This is the fixed foot of a six-axis bench robot, 120 a year, and it holds the waist drive. All sizes are from the waist axis and the underside. It stands on a 200 mm square riser, on four M8 screws on a 170 mm square and two 6 mm dowels 60 mm before and behind the axis, 88 mm to one side. The waist reducer, with a 110 mm flange, 80 mm pilot and twelve M4 screws on 102 mm, seats at 110 mm height. The 224 mm disc of the turning shoulder begins at 123 mm. A motor 80 mm square and 74 mm long hangs shaft-up 124.6 mm behind the axis, its face at 82.5 mm, on a plate with four M4 screws; it must come out downward, through a notch in the riser's rear, 86 mm wide, that reaches to 81 mm behind the axis. A plate with two cable connectors closes the rear at 200 mm. A steel stop tongue, 16 mm wide, is bolted in at the front. Two sheet covers close the underside at 6 mm height, on nine M4 screws. Inside hang an earth bar, on two M4 screws 74 mm apart, their middle 180 mm behind the axis and 10 mm to the dowels' side, at 106 mm height, and two cable clips, on an M4 screw each, 62 mm behind the axis and 36 mm to either side at 66 mm height. The waist gives 204 N m peak.

A round drum for the reducer and a box for the motor behind it make one hollow body. Milled from solid it would start as a 23 kg block, so it is sand cast in A356 on its side, round one core, with 1.5° draft. The drum's walls are 5 mm. The rear wall is 8, for the connector plate's threads.

An 8 mm deck carries the reducer and gives its M4 screws two diameters of thread. Twelve screws at about 4 kN, with 0.15 friction at 51 mm radius, hold 367 N m against 204.

The box is open below, 104 wide, so the 80 mm motor passes. Four pads in it hold the motor plate. The underside is relieved 3 mm in a cross 80 wide, so the base stands on its four corners beside the screws. The rim grows to 224 across to meet the shoulder's disc, and ends 1 mm below it. The stop tongue lies in a milled slot over a thick boss: the slot's sides take the blow, and two M6 screws hold the tongue down.

The part in CadQuery (millimetres):

```python
"""Base."""

import math
import cadquery as cq

TAP_DRILL, TAP_RUNOUT = 3.3, 1.75  # of the M4 threads
WALL, DRAFT, STOCK, BLEND = 5, 1.5, 1.5, 3  # of the castings
LEAD_IN = 0.5
FOOT, FOOT_H, FOOT_R, RELIEF_W, RELIEF_H = 198, 30, 10, 80, 3
DRUM_R, RIM_R, RIM_Z, BASE_H = 104, 112, 102, 122
BOX_X, BOX_Y, BOX_TOP, BOX_WALL = -200, 62, 120, 8
DECK_Z, DECK_T, DECK_R, TROUGH_R = 110, 8, 57, 106
FLOOR_Z = 6
FLOOR_R = 91
LIP_T = 8
HATCH_R = 79
HATCH_Y = 52
HATCH_X = -186
WINDOW_Y, WINDOW_Z = 48, (16, 108)
BASE_BOLTS = 170
BASE_BOLT_Z = 23
STOP_X = 110
STOP_W = 88
STOP_TONGUE = 16
STOP_REACH = 64
STOP_Z = 105
STOP_BOSS_Z = 88
PILOT_D, CASE_PCD, CASE_SCREWS = 80, 102, 12  # of the J1 reducer
MOTOR_SIZE = 80
J1_SPAN = 124.6
J1_PLATE_Z, J1_PLATE_Y = 88.5, HATCH_Y - 0.5
EARTH_BAR = (8, 84)
EARTH_BAR_AT = (-180, 10, 106)
PAD_R = 7
CLIP_SPOTS, CLIP_Z = ((-62, 36), (-62, -36)), 66


def ring_of(pcd, count):
    """Spots on a bolt circle; they straddle the axes."""
    angles = [math.radians((180 + 360 * k) / count) for k in range(count)]
    return [(pcd / 2 * math.cos(a), pcd / 2 * math.sin(a)) for a in angles]


def grid(xs, ys):
    return [(x, y) for x in xs for y in ys]


def about(middle, half):
    return middle - half, middle + half


def lathe(profile):
    """A round body about z, from (radius, height) corners."""
    return cq.Workplane("XZ").polyline(profile).close().revolve(360, (0, 0, 0), (0, 1, 0))


def rod(r, start, end, x=0, y=0):
    return cq.Workplane("XY", origin=(x, y, start)).circle(r).extrude(end - start)


def block(xs, ys, zs):
    middle = tuple(sum(s) / 2 for s in (xs, ys, zs))
    return cq.Workplane("XY", origin=middle).box(*(abs(s[1] - s[0]) for s in (xs, ys, zs)))


def rounded(xs, ys, zs, radius):
    return block(xs, ys, zs).edges("|Z").fillet(radius)


def keyhole(radius, half_width, rear, zs):
    """The drum's circle with the box's strip behind it."""
    return rod(radius, *zs).union(rounded((rear, 0), about(0, half_width), zs, 5))


def crowned(xs, zs, half_width):
    """A side view drawn out both ways from the parting plane y = 0, with draft."""
    w, s = half_width, half_width * math.tan(math.radians(DRAFT))
    (x0, x1), (z0, z1) = xs, zs
    plan = (
        cq.Workplane("XY", origin=(0, 0, z0 - 1))
        .polyline([(x0, 0), (x0 + s, -w), (x1 - s, -w), (x1, 0), (x1 - s, w), (x0 + s, w)])
        .close()
        .extrude(z1 - z0 + 2)
    )
    end = (
        cq.Workplane("YZ", origin=(x0 - 1, 0, 0))
        .polyline([(0, z0), (w, z0 + s), (w, z1 - s), (0, z1), (-w, z1 - s), (-w, z0 + s)])
        .close()
        .extrude(x1 - x0 + 2)
    )
    return plan.intersect(end)


def is_hollow(edge, solid):
    """Where two bodies of a casting meet, and a blend belongs."""
    middle = edge.positionAt(0.5)
    normals = [face.normalAt(middle) for face in edge.ancestors(solid, "Face").Faces()]
    if len(normals) < 2:
        return False
    across = normals[0] - normals[1]
    return across.Length > 0.15 and solid.isInside(middle + across.normalized() * 0.2)


def holes(plane, origin, spots, d, depth):
    return cq.Workplane(plane, origin=origin).pushPoints(spots).circle(d / 2).extrude(depth)


def tapped(plane, origin, spots, depth):
    """Blind M4 threads."""
    drilled = depth + math.copysign(TAP_RUNOUT, depth)
    return holes(plane, origin, spots, 4, depth).union(holes(plane, origin, spots, TAP_DRILL, drilled))


def base_skin():
    drum = lathe([(0, 0), (DRUM_R, 0), (DRUM_R, RIM_Z), (0, RIM_Z)])
    drum = drum.intersect(crowned((-FOOT, FOOT / 2 + 1), (-9, BASE_H), FOOT / 2))
    foot = (
        crowned(about(0, FOOT / 2 + 1), (-9, FOOT_H + 1.5), FOOT / 2)
        .faces("<Y or >Y").edges("|Z").fillet(FOOT_R)
        .intersect(block(about(0, FOOT), about(0, FOOT), (0, BASE_H)))
    )
    rim = lathe([(0, RIM_Z - 9), (DRUM_R - 9, RIM_Z - 4), (RIM_R - 1, RIM_Z), (RIM_R, RIM_Z + 1), (RIM_R, BASE_H), (0, BASE_H)])
    box = (
        crowned((BOX_X - 9, 0), (-9, BOX_TOP + 1), BOX_Y)
        .faces("<Y or >Y").edges(">Z").fillet(3)
        .intersect(block((BOX_X, 0), about(0, FOOT), (FLOOR_Z, BASE_H)))
    )
    skin = drum.union(foot).union(rim).union(box)

    solid = skin.val()
    blends = [
        e for e in skin.edges().vals()
        if e.positionAt(0.5).x < FOOT / 2 - 9 and e.positionAt(0.5).z > FLOOR_Z + 1 and is_hollow(e, solid)
    ]
    skin = skin.newObject(blends).fillet(BLEND)

    stop = crowned((DRUM_R - 20, STOP_X + 9), (RIM_Z - 1, BASE_H + 9), STOP_W / 2 + 1)
    return skin.union(stop.intersect(block((0, STOP_X), about(0, FOOT), (0, BASE_H))))


J1_PLATE_SPOTS = grid((-J1_SPAN + 19, -J1_SPAN - 28), about(0, 46.5))  # all four lie behind the riser, where a key reaches them


def base_room():
    """What the core leaves in the base."""
    low, deck, pads = FLOOR_Z + LIP_T, DECK_Z - DECK_T, J1_PLATE_Z - STOCK
    room = rod(DRUM_R - WALL, low, deck)
    room = room.intersect(block((-FOOT, FOOT / 2 - WALL), about(0, FOOT / 2 - WALL), (low, deck)))
    room = room.union(
        rounded((BOX_X + BOX_WALL, 0), about(0, BOX_Y - WALL), (low, BOX_TOP - WALL), 3)
        .cut(rod(RIM_R, deck, BASE_H))
    )
    for x, y in J1_PLATE_SPOTS:
        side = math.copysign(1, y)
        room = room.cut(rounded(about(x, 6), (y - side * 6, side * (BOX_Y + 9)), (pads, BASE_H), 5))
    bar_x, bar_y, bar_z = EARTH_BAR_AT
    room = room.cut(rounded(about(bar_x, 6), (bar_y - EARTH_BAR[1] / 2 - 2, BOX_Y + 9), (bar_z, BASE_H), 5))
    for x, y in CLIP_SPOTS:
        room = room.cut(rod(PAD_R, CLIP_Z, BASE_H, x, y))
    room = room.cut(rounded((STOP_REACH - 5, RIM_R), about(0, STOP_TONGUE / 2 + 2), (STOP_BOSS_Z, BASE_H), 5))
    room = room.union(keyhole(HATCH_R, HATCH_Y, HATCH_X, (-4, low)))
    room = room.union(rod(FLOOR_R + 1, -4, FLOOR_Z))
    window = block((BOX_X - 4, BOX_X + BOX_WALL + 2), about(0, WINDOW_Y), WINDOW_Z).edges("|X").fillet(5)
    room = room.union(window)
    return room.union(lathe([
        (0, deck), (PILOT_D / 2, deck), (PILOT_D / 2, DECK_Z), (DECK_R, DECK_Z), (DECK_R + 2, DECK_Z - 2),
        (TROUGH_R - 2, DECK_Z - 2), (TROUGH_R, DECK_Z), (TROUGH_R, BASE_H + 4), (0, BASE_H + 4),
    ]))


part = base_skin().cut(base_room())

# A seat with its lead-in, from the plane inward.
part = part.cut(lathe([
    (0, DECK_Z), (PILOT_D / 2 + LEAD_IN, DECK_Z), (PILOT_D / 2, DECK_Z - LEAD_IN),
    (PILOT_D / 2, DECK_Z - DECK_T), (0, DECK_Z - DECK_T),
]))
part = part.cut(block(about(-J1_SPAN, MOTOR_SIZE / 2), about(0, J1_PLATE_Y + 0.2), (J1_PLATE_Z - STOCK - 1, J1_PLATE_Z)))
part = part.cut(block(about(0, FOOT), about(0, RELIEF_W / 2), (0, RELIEF_H)))
part = part.cut(block(about(0, RELIEF_W / 2), about(0, FOOT), (0, RELIEF_H)))
part = part.cut(keyhole(FLOOR_R + 1, BOX_Y + 1, BOX_X - 9, (0, FLOOR_Z)))
part = part.cut(block((STOP_X, RIM_R + 9), about(0, STOP_W), (RIM_Z - 9, BASE_H)))
part = part.cut(rounded((STOP_REACH - 5.5, RIM_R + 12), about(0, STOP_TONGUE / 2 + 0.05), (STOP_Z, BASE_H), 5.5))

base_bolts = grid(about(0, BASE_BOLTS / 2), about(0, BASE_BOLTS / 2))
floor_spots = ring_of(170, 4) + [(85, 0)]
cover_spots = grid((-180, -125), about(0, 56.5))
window_middle = (BOX_X, 0, sum(WINDOW_Z) / 2)

for tool in (
    holes("XY", (0, 0, 0), base_bolts, 9, BASE_BOLT_Z),
    holes("XY", (0, 0, BASE_BOLT_Z), base_bolts, 15, FOOT_H + 2 - BASE_BOLT_Z),
    holes("XY", (0, 0, 0), [(60, 88), (-60, 88)], 6.02, 10),
    holes("XY", (0, 0, DECK_Z), ring_of(CASE_PCD, CASE_SCREWS), 4, -DECK_T),
    tapped("XY", (0, 0, J1_PLATE_Z), J1_PLATE_SPOTS, 10),
    tapped("XY", (0, 0, FLOOR_Z), floor_spots, LIP_T + 2),
    tapped("XY", (0, 0, FLOOR_Z), cover_spots, LIP_T + 2),
    holes("YZ", window_middle, grid(about(0, 53.5), about(0, 44)), 4, BOX_WALL),
    tapped("YZ", (STOP_X, 0, BASE_H - 7), grid(about(0, 35), (0,)), -7),
    holes("XY", (0, 0, STOP_Z), grid((72, 87), (0,)), 6, STOP_BOSS_Z - STOP_Z),
    tapped("XY", EARTH_BAR_AT, grid((0,), about(0, 37)), 7),
    tapped("XY", (0, 0, CLIP_Z), CLIP_SPOTS, 7),
):
    part = part.cut(tool)

gauge_hole = (
    cq.Workplane("XY", origin=(0, -RIM_R, BASE_H - 5))
    .polyline([(0, 0), (1.5, 0), (1.5, 2), (0, 2.9)])
    .close()
    .revolve(360, (0, 0, 0), (0, 1, 0))
)

result = part.cut(gauge_hole)
```
